A 20 kg rover trails a swivel caster under a 2 mm aluminium floor, which is too thin to carry it alone. Design the piece that spreads the caster's load, on top of that floor.

Datum: the swivel axis. The caster's plate, 100 mm across the rover and 85 along it, lies under the floor. Its four M8 screws stand at 40 mm to each side and 30 mm fore and aft, with their heads on your part.

The wheel brings 60 N standing. Over a bump, count on 180 N upward at 46 mm from the swivel axis, and 180 N backward at 110 mm below the floor.

A battery tray's wall stands 53 mm ahead of the axis, and the floor's rear wall 57 mm behind it. It is inside the body, but damp gets in. We need 100 a year.

The two bump forces make 180 × 46 + 180 × 110 = 28 N m. Over screws 60 mm apart, two on each side, that is about 235 N a screw. The floor has to take this over an area, not at four heads.

A flat plate does it: 5052-H32, 4 mm thick, laser-cut and tumbled. At twice the floor's thickness it is eight times as stiff in bending. It measures 120 × 100 mm, so it reaches beyond the caster's plate on all sides and stays 3 mm clear of the battery tray.

The 20 mm corner radii are struck from the screws' centres, which leaves 15.5 mm of metal outside each 9 mm hole. A window of 58 × 56 mm takes 34 g out of the middle, where no screw pulls. Its corners stay 9.7 mm from the holes, so the screw heads still sit fully on metal.

The part in build123d (millimetres):

```python
"""Caster doubler. Spreads the caster's load over the floor"""

from build123d import *

LEFT, RIGHT = SIDES = (-1, 1)
CLEARANCE = {3: 3.4, 4: 4.5, 5: 5.5, 6: 6.6, 8: 9}  # screw: its hole
WINDOW_R = 10
CASTER_PITCH = (80, 60)
DOUBLER = (120, 100, 4)
DOUBLER_WINDOW = (58, 56)
CASTER_HOLES = [(a * CASTER_PITCH[0] / 2, b * CASTER_PITCH[1] / 2) for a in SIDES for b in SIDES]

with BuildPart() as doubler:
    with BuildSketch():
        RectangleRounded(*DOUBLER[:2], 20)
        RectangleRounded(*DOUBLER_WINDOW, WINDOW_R, mode=Mode.SUBTRACT)
        with Locations(*CASTER_HOLES):
            Circle(CLEARANCE[8] / 2, mode=Mode.SUBTRACT)
    extrude(amount=DOUBLER[2])

result = doubler.part
```
